We lower two 36 kg batteries into a cleaning robot from above, on straps and half blind. They need stops that guide them in and then hold them sideways, one at each long side of each battery.

The case is 175 mm wide and 240 mm high, and may be 3 mm over size. It stands on a tray of 5 mm S235, in which you may cut openings. A bar across the tops of both cases, on two M8 rods from the tray, holds them down. Outside each case there are 14 mm to the chassis plate. Between the two cases there are 30 mm, where two stops stand back to back. A foam tape, 3 mm thick and 50 mm wide, will be stuck on the face toward the battery.

In a van, reckon with 1 g sideways on one stop. Some acid mist. 400 a year.

Guiding and holding need different shapes, so the stop is upright below and flares out above. It is a 60 mm wide piece of 4 mm S235, cut on the laser and bent once, and coated with the tray.

The face stands 2.5 mm from the case. The tape fills that gap, and a case 3 mm over size still goes in, with the tape squeezed to 1 mm. Above 18 mm the stop leans out by 20°, up to about 35 mm, and so catches a case that comes down 6 mm aside. The whole stop reaches 12.5 mm from the case, inside the 14 mm, and two of them fit into the 30 mm.

A 40 mm wide tab goes down into the tray. It places the stop without a jig, and ends 1 mm short of the underside, where it is welded. At 1 g, 353 N at a height of 18 mm bends the tab by 6.4 Nm, or 60 MPa. So low a stop does not keep the case from tipping: with its centre of mass at half height, 36 Nm tip it, and its weight holds it with 31 Nm. The bar on top takes the other 5 Nm, so the batteries must not travel without it.

The part in CadQuery (millimetres):

```python
"""Battery stop. Its face toward the battery lies at y = 0 and flares out above. Its tab is welded into the tray from below."""

import math
import cadquery as cq

TRAY_T = 5
GUIDE_LONG = 60
GUIDE_TAB = 40
GUIDE_LEG = 18
GUIDE_FLARE = 20
BRACKET_T = 4

flare = math.radians(GUIDE_FLARE)
half = BRACKET_T / 2
shift = half * math.tan(flare / 2)

# The middle of the strip's upper end
end_y = half + GUIDE_LEG * math.sin(flare)
end_z = GUIDE_LEG * (1 + math.cos(flare))

# The section of the strip: upright, then flared
strip = (
    cq.Workplane("YZ")
    .polyline([
        (0, 0),
        (BRACKET_T, 0),
        (BRACKET_T, GUIDE_LEG - shift),
        (end_y + half * math.cos(flare), end_z - half * math.sin(flare)),
        (end_y - half * math.cos(flare), end_z + half * math.sin(flare)),
        (0, GUIDE_LEG + shift),
    ])
    .close()
    .extrude(GUIDE_LONG / 2, both=True)
)

# The bend, with an inside radius of one thickness
strip = (
    strip
    .edges(cq.selectors.NearestToPointSelector((0, 0, GUIDE_LEG + shift)))
    .fillet(2 * BRACKET_T)
    .edges(cq.selectors.NearestToPointSelector((0, BRACKET_T, GUIDE_LEG - shift)))
    .fillet(BRACKET_T)
)

tab = (
    cq.Workplane("XY", origin=(0, 0, 1 - TRAY_T))
    .box(GUIDE_TAB, BRACKET_T, TRAY_T - 1, centered=(True, False, False))
)

result = strip.union(tab)
```
